Ten a year are needed of the link that hangs a propeller truss on its tilt servo. The datum is the centre of the servo horn's outer face, 20 mm across, with four M3 threads on a 14 mm circle and a 5.6 mm screw head in the middle. Two 10 mm square tubes run through parallel to the shaft, 30 mm to each side and 23 mm above it, each drilled from top to bottom for an M3 bolt 4 mm out from the horn's face. The tubes must come out again for service. Thrust puts 10 N on the link and the servo can stall at 2.45 N m, outdoors.

Two tubes have to be held square to the horn and still slide out, so each gets a socket with a removable bolt across it. The sockets are 16 mm square and 8 mm deep, with a 10.4 mm opening, which leaves walls of 2.8 mm. A 0.5 mm chamfer at the mouths helps the tubes in.

Between them is a plate 5 mm thick with a round hub of 15 mm radius on the horn. Two opposite bolts can carry the stall: 2450 / 14 = 175 N each, or 12 MPa of bearing pressure on 3 × 5 mm. All four holes are there, so the horn can be bolted on in either position. The 6.5 mm eye clears the centre screw.

I print it in ASA with the horn's face on the bed. That face comes out flat, and the layers lie in the plane in which the servo's torque acts. ASA warps more than PLA as it cools, so it needs a closed, heated printer to keep that face flat. But PLA wouldn't meet the outdoor need: it softens at 55 to 60 °C, and a black link can get that hot in summer sun, with the propellers hanging on it. ASA stays firm to about 90 °C.

The part in OpenSCAD (millimetres):

```openscad
// Yoke, printed in ASA for the summer sun. Lies on the horn at z = 0, with the tilt axis along Z and the lower tubes toward +Y.

$fn = 96;

M3_CLEAR = 3.4;
PRINT_PLAY = 0.4;
LEAD_IN = 0.5;
TUBE = 10;
HORN_PCD = 14;
BRACKET_EYE = 6.5;
YOKE_T = 5;
YOKE_R = 15;
YOKE_SADDLE = 20.5;
TRUSS_W = 60;
TRUSS_H = 44;
TRUSS_MID = 45;
LOWER_Z = TRUSS_MID - TRUSS_H / 2;
SOCKET = 16;
SOCKET_R = 3;
SOCKET_T = 8;
eps = 0.01;

function circle_of(diameter, count, start = 0) =
    [for (k = [0 : count - 1]) let (a = start + 360 * k / count) diameter / 2 * [cos(a), sin(a)]];

function arc(centre, r, from, to, steps = 32) =
    [for (k = [0 : steps]) let (a = from + (to - from) * k / steps) centre + r * [cos(a), sin(a)]];

HORN_HOLES = circle_of(HORN_PCD, 4);

sockets = [for (i = [-1, 1]) [i * TRUSS_W / 2, LOWER_Z]];
inner = (TRUSS_W - SOCKET) / 2;
low = LOWER_Z - SOCKET / 2;

module plate_outline() {
    // the flank leaves the hub tangentially and curves out to the socket
    hub_end = -10;
    out = [cos(hub_end), sin(hub_end)];
    flank_end = [inner + 4, low + 1];
    chord = flank_end - YOKE_R * out;
    flank_r = (chord * chord) / (2 * (chord * out));
    flank_centre = (YOKE_R + flank_r) * out;
    to_end = flank_end - flank_centre;

    // the saddle is level at the middle
    rise = LOWER_Z + 3 - YOKE_SADDLE;
    saddle_r = (inner * inner + rise * rise) / (2 * rise);

    half = concat(
        arc([0, 0], YOKE_R, -90, hub_end),
        arc(flank_centre, flank_r, 180 + hub_end, atan2(to_end[1], to_end[0])),
        [[inner + 4, LOWER_Z + 3]],
        arc([0, YOKE_SADDLE + saddle_r], saddle_r, atan2(rise - saddle_r, inner), -90)
    );
    polygon(concat(half, [for (i = [len(half) - 2 : -1 : 1]) [-half[i][0], half[i][1]]]));
}

module socket_body() {
    linear_extrude(SOCKET_T)
        offset(r = SOCKET_R)
            square(SOCKET - 2 * SOCKET_R, center = true);
}

module socket_bore() {
    bore = TUBE + PRINT_PLAY;
    mouth = bore + 2 * (LEAD_IN + eps);
    translate([0, 0, SOCKET_T / 2]) {
        cube([bore, bore, SOCKET_T + 2 * eps], center = true);
        for (side = [0, 1])
            mirror([0, 0, side])
                translate([0, 0, -SOCKET_T / 2 - eps])
                    linear_extrude(LEAD_IN + 2 * eps, scale = (bore - 2 * eps) / mouth)
                        square(mouth, center = true);
        // a bolt sets each tube and lets it come out again
        rotate([90, 0, 0])
            cylinder(d = M3_CLEAR, h = SOCKET + 2 * eps, center = true);
    }
}

module hole(diameter) {
    translate([0, 0, -eps])
        cylinder(d = diameter, h = YOKE_T + 2 * eps);
}

difference() {
    union() {
        linear_extrude(YOKE_T)
            plate_outline();
        for (p = sockets)
            translate(p)
                socket_body();
    }
    for (p = sockets)
        translate(p)
            socket_bore();
    hole(BRACKET_EYE);
    for (p = HORN_HOLES)
        translate(p)
            hole(M3_CLEAR);
}
```
